- Rim under the rear deck hatch of a cargo drone. It seats the cover, keeps rain out and ties the deck to two sill rails.
- Datum: x from the centreline, y aft from the hatch's front edge, z above the fuselage's seam.
- Hatch: x ±94, y 0 to 225, rear corners R20. Deck and cover are both 1.5 thick and flush.
- Deck's outer face: z 152 falling to 122 on the centreline, 110 falling to 83 at the hatch's sides.
- Cover fixed at (±58, 13) and (±58, 212) by M3 screws.
- Rails: upright plates at x ±89 to ±91, 18 deep, top edge 4.35 inside the deck's outer face.
- The next hatch's rim butts at y 0; frames cross at y -4 to 2 and y 222 to 228.
- A battery 168 wide and 120 long, centred at y 95, lifts out through it.
- Air load on the cover: 32 N outward.
- 40 a year.

The rim has to follow a deck that curves both ways and also hold screws, a seal and two rails. Printed PA12 gives all of that in one piece without a tool, which suits 40 a year.

The rim is 2.5 thick and laps 9 under the deck for glue. Inside, the opening is 173 x 181, so the battery passes with 2.5 to spare on each side. A flange 1.8 thick laps 12 down the inner face of each rail, which makes a long glue joint in shear.

For the seal I use foam tape 4 wide and 2 thick. Its groove leaves 1.35 under the cover, so the tape is squeezed by a third. Four 9 mm bosses take heat-set M3 inserts. The air pulls 8 N on each screw, and the tape, at about 0.04 MPa over 820 x 4, adds up to 33 N; at 41 N they are still lightly loaded. The screws stand inside the seal and their bores run right through the bosses, so rain would creep in past four plain heads. An M3 sealing washer with a rubber face, 1 thick, therefore goes under each head. Through washer, cover and the 0.15 gap below it, an M3 x 6 screw still reaches 3.3 into its insert, more than its own diameter. Thin lips beside the groove end in lands of about 1, as a feathered edge would break.

The model, in build123d:

```python
"""Rear coaming. Here y counts from further ahead: the hatch's front edge lies at y 1175."""

import math
from bisect import bisect
from functools import cache
from build123d import *

PORT, STARBOARD = SIDES = (1, -1)
SHELL = 1.5
PRINTED = 1.8
BOND = 0.1  # glue line between cut faces
BED = 0.15  # glue line on the free side of a formed shell
DRAFT = 1.8  # of the formed shells' sides
BLUNT = 1.0  # land on a printed edge that would run out to nothing
HULL = (
    (14, 17, 4, 38, 21, 2, 2, 0),
    (50, 38, -9, 43, 16, 2, 2.3, 0),
    (90, 59, -26, 47, 11, 2.1, 2.8, 0),
    (135, 77, -61, 51, 6, 2.2, 3.2, 0),
    (200, 92, -82, 55, 2, 2.3, 3.2, 0),
    (290, 104, -101, 62, 0, 2.5, 3.3, 0),
    (430, 112, -122, 75, 0, 2.7, 3.4, 0),
    (560, 116, -134, 90, 0, 2.8, 3.5, 0),
    (880, 117, -142, 131, 0, 2.7, 3.5, 0),
    (1120, 116, -140, 154, 0, 2.6, 3.5, 0),
    (1260, 114, -133, 146, 0, 2.7, 3.5, 0),
    (1400, 109, -115, 122, 0, 2.8, 3.4, 0),  # tail
    (1490, 80, -62, 104, 0, 2.4, 2.6, 0),
    (1560, 47, -7, 87, 40, 2, 2, 0),
)
NOSE_END, TAIL_START = 300, 1490
HATCH_SEAMS = (NOSE_END, 560, 880, 1175, 1400)
HATCH_HALF, HATCH_FRONT_HALF, HATCH_CORNER = 94, 82, 20
ROOT_X = 116
PLY = 6
LIP = 8  # bonded lap of a fairing under a shell
SPAR_Y = 1192
SPAR_W = 30
FRAME_Y = (NOSE_END + LIP + 3, HATCH_SEAMS[1] - PLY / 2, HATCH_SEAMS[2] - PLY / 2, SPAR_Y - SPAR_W / 2 - BOND - PLY, HATCH_SEAMS[4] - PLY / 2)  # front faces
SILL_T, SILL_OUT, SILL_IN, SILL_END_Z, BOW_W = 2.5, 9, 7.5, 64, 22
RAIL_X = 89
RAIL_T = 2
RAIL_LAP = 12
GASKET_IN, GASKET_W, GASKET_GROOVE = 2, 4, 1.2  # foam tape 2 thick, squeezed by a third
COVER_SCREWS = (((68, 324), (72, 547)), ((42, 573), (63, 573), (39, 867), (84, 867)), ((58, 893), (58, 1162)), ((58, 1188), (58, 1387)))
ON_BASE = (Align.CENTER, Align.CENTER, Align.MIN)
CUT, KEEP = Mode.SUBTRACT, Mode.INTERSECT


def tan(degrees):
    return math.tan(math.radians(degrees))


def steps(first, last, pitch):
    count = max(round(abs(last - first) / pitch), 1)
    return [first + (last - first) * k / count for k in range(count + 1)]


@cache
def row_at(rows, s):
    """A table's values at station s, on curves that pass through its rows and never overshoot them."""
    rates = [[(v - u) / (b[0] - a[0]) for u, v in zip(a[1:], b[1:])] for a, b in zip(rows, rows[1:])]
    slopes = [rates[0], *([2 * p * q / (p + q) if p * q > 0 else 0 for p, q in zip(a, b)] for a, b in zip(rates, rates[1:])), rates[-1]]
    k = min(max(bisect([r[0] for r in rows], s) - 1, 0), len(rows) - 2)
    h = rows[k + 1][0] - rows[k][0]
    t = (s - rows[k][0]) / h
    return [(1 + 2 * t) * (1 - t) ** 2 * a + t * (1 - t) ** 2 * h * p + t * t * (3 - 2 * t) * b + t * t * (t - 1) * h * q
            for a, b, p, q in zip(rows[k][1:], rows[k + 1][1:], slopes[k], slopes[k + 1])]


def hoop_point(rows, y, turn, wall=0.0, shrink=1.0):
    """A point of a body's section at y, wall inside its surface; turn counts from the port side, upward."""
    half, bottom, top, mid, above, below, lean = row_at(rows, y)
    if wall or shrink < 1:
        normal, centre = on_body(rows, y, turn).z_dir, Vector(0, y, mid)
        outward = Vector(normal.X, 0, normal.Z)
        return centre + (hoop_point(rows, y, turn) - outward * wall / outward.length**2 - centre) * shrink
    c, s = math.cos(math.radians(turn)), math.sin(math.radians(turn))
    power, high = (above, top - mid) if s > 0 else (below, mid - bottom)
    r = (abs(c) ** power + abs(s) ** power) ** (-1 / power)
    draft = 0 if rows is HULL and s > 0 else high * abs(r * s) * tan(DRAFT)
    x = (half - draft) * r * c
    return Vector(x, y, mid + high * r * s - x * tan(lean) * max(r * s, 0))


def hull_z(x, y, side, wall):
    """Height of the deck (1) or the belly (-1) at (x, y), wall inside it."""
    low, high = 0, 90
    while high - low > 1e-4:
        point = hoop_point(HULL, y, side * (low + high) / 2, wall)
        low, high = ((low + high) / 2, high) if point.X > x else (low, (low + high) / 2)
    return point.Z


def hoop(rows, y, wall=0.0, shrink=1.0, flat=False):
    count = 40 if rows is HULL else 28
    points = [hoop_point(rows, y, 360 * k / count - 90, wall, shrink) for k in range(count)]
    return Wire([Edge.make_spline([(p.X, p.Z) if flat else p for p in points], periodic=True, parameters=list(range(count + 1)))])


def on_body(rows, y, turn):
    """The plane that touches a body at that point, z outward."""
    round_way = hoop_point(rows, y, turn + 0.1) - hoop_point(rows, y, turn - 0.1)
    long_way = hoop_point(rows, y + 0.5, turn) - hoop_point(rows, y - 0.5, turn)
    return Plane(hoop_point(rows, y, turn), round_way, long_way.cross(round_way))


def on_deck(x, y):
    """That plane on top of the fuselage, over (x, y)."""
    half, _, _, _, power, _, _ = row_at(HULL, y)
    return on_body(HULL, y, math.degrees(math.atan2((1 - abs(x / half) ** power) ** (1 / power), x / half)))


@cache
def barrel(rows, first, last, wall=0.0, nose=0, tail=0, pitch=25):
    """A smooth body along y, wall inside the table's surface; nose and tail are the depths of its domed ends."""
    arc = [math.radians(a) for a in (4, 16, 30, 45, 60, 75)]
    front = [(first + nose - (nose - wall) * math.cos(a), math.sin(a)) for a in arc if nose]
    back = [(last - tail + (tail - wall) * math.cos(a), math.sin(a)) for a in arc[::-1] if tail]
    middle = [(y, 1) for y in steps(first + nose, last - tail, pitch)]
    return Solid.make_loft([hoop(rows, y, wall, shrink) for y, shrink in front + middle + back])


def filled(outline):
    """A flat outline as a face that looks up."""
    face = Face(outline)
    return face if face.normal_at().Z > 0 else -face


def disc(d, z0, z1, mode=Mode.ADD):
    with Locations((0, 0, z0)):
        Cylinder(d / 2, z1 - z0, align=ON_BASE, mode=mode)


def hull(wall=0.0):
    return barrel(HULL, NOSE_END - 30, TAIL_START + 30, wall, pitch=30)


def hatch_half(y):
    return min(HATCH_FRONT_HALF + (HATCH_HALF - HATCH_FRONT_HALF) * (y - NOSE_END) / (HATCH_SEAMS[1] - NOSE_END), HATCH_HALF)


def hatch_plan(first, last, grow=0.0, corner=0.0):
    """The long opening in the deck between two stations, seen from above."""
    side = [(hatch_half(y) + grow, y) for y in (first, *[y for y in HATCH_SEAMS[1:2] if first < y < last], last)]
    with BuildSketch() as plan:
        Polygon(*side, *[(-x, y) for x, y in side[::-1]], align=None)
        if corner:
            fillet(plan.vertices().group_by(Axis.Y)[-1], corner)
    return plan.sketch


def cover_seats(bay):
    return [on_deck(s * x, y) for x, y in COVER_SCREWS[bay] for s in SIDES]


def coaming_ends(bay):
    return HATCH_SEAMS[bay] + (BOND / 2 if bay else LIP + 0.5), HATCH_SEAMS[bay + 1] - BOND / 2


@cache
def gasket_groove(bay):
    first, last = coaming_ends(bay)
    with BuildPart() as groove:
        for inset, mode in ((GASKET_IN, Mode.ADD), (GASKET_IN + GASKET_W, CUT)):
            extrude(hatch_plan(first + inset, last - inset, -inset, (HATCH_CORNER - inset) * (bay == 3)), 200, mode=mode)
        add(hull(SHELL + BED + GASKET_GROOVE), mode=CUT)
    return groove.part


def rail_top(y):
    return hull_z(RAIL_X + RAIL_T, y, 1, SHELL + BED + SILL_T + 2 * BOND)


def rail_band(first, last, above, below):
    """A band that follows the hatch's sill, seen from the side."""
    upper, lower = ([(y, rail_top(y) + shift) for y in steps(first, last, 30)] for shift in (above, -below))
    return filled(Wire([Edge.make_spline(upper), Edge.make_line(upper[-1], lower[-1]), Edge.make_spline(lower[::-1]), Edge.make_line(lower[0], upper[0])]))


def sill_trim(first, last, grow, wall, reach, corner=0):
    """All that lies within reach above (or below) the line where the hatch's side, grown so much, meets the hull, wall inside it."""
    side = [(hatch_half(y) + grow, y) for y in steps(first, last - corner, 15)]
    side += [(side[-1][0] - corner + math.sqrt(corner**2 - along**2), last - corner + along) for along in steps(0, 0.9 * corner, 3)[1:] if corner]
    line = [(y, hull_z(x, y, 1, wall)) for x, y in side]
    with BuildPart() as trim:
        with BuildSketch(Plane.YZ):
            with BuildLine():
                Spline(*line)
                Polyline(line[-1], *[(y, z + reach) for y, z in (line[-1], line[0])], line[0])
            make_face()
        extrude(amount=ROOT_X, both=True)
    return trim.part


def groove_trim(bay):
    """Takes the crest off the outer wall of the gasket's groove."""
    first, last = coaming_ends(bay)
    crest, inset = GASKET_IN - BLUNT, GASKET_IN + BOND
    with BuildPart() as trim:
        add(sill_trim(first + inset, last - (crest if bay == 3 else inset), -crest, SHELL + BED, 30, (HATCH_CORNER - crest) * (bay == 3)))
        extrude(hatch_plan(first, last - inset * (bay == 3), -inset, (HATCH_CORNER - inset) * (bay == 3)), 200, mode=CUT)
    return trim.part


bay = 3

first, last = coaming_ends(bay)
flange = rail_band(FRAME_Y[bay] + PLY + 1, FRAME_Y[bay + 1] - 1, 12, RAIL_LAP)
with BuildPart() as rim:
    extrude(hatch_plan(first, last + SILL_OUT * (bay == 3), SILL_OUT), 200)
    extrude(hatch_plan(first + BOW_W, last - BOW_W, -SILL_IN), 200, mode=CUT)
    add(hull(SHELL + BED + SILL_T), mode=CUT)
    if bay < 2:  # a land on the lower edge
        add(sill_trim(first - 1, last + 1, SILL_OUT - BLUNT, SHELL + BED + SILL_T, -30), mode=CUT)
    for x in (RAIL_X - BOND - PRINTED, BOND - RAIL_X):
        extrude(Plane.YZ.offset(x) * flange, PRINTED)
    with Locations(*cover_seats(bay)):
        disc(9, -9, -2)
        disc(4, -10, 0, CUT)  # open below, so a sealing washer goes under each screw's head
    add(hull(SHELL + BED), mode=KEEP)
    add(gasket_groove(bay), mode=CUT)
    if bay:  # lands on both lips of the groove, where the sides are steep
        add(sill_trim(first + BOW_W, last - BOW_W, BLUNT - SILL_IN, SHELL + BED, 30), mode=CUT)
        add(groove_trim(bay), mode=CUT)
    if bay == 2:  # a blunt lower edge, where the sides are steep
        fore, aft = (on_deck(HATCH_HALF + SILL_OUT + SHELL, y).origin.Z - 1 for y in (first, last))
        split(bisect_by=Plane((0, first, fore), z_dir=(0, fore - aft, last - first)))
    if bay == 3:
        split(bisect_by=Plane((0, HATCH_SEAMS[-1], SILL_END_Z), z_dir=(0, tan(5), 1)))

result = rim.part
```
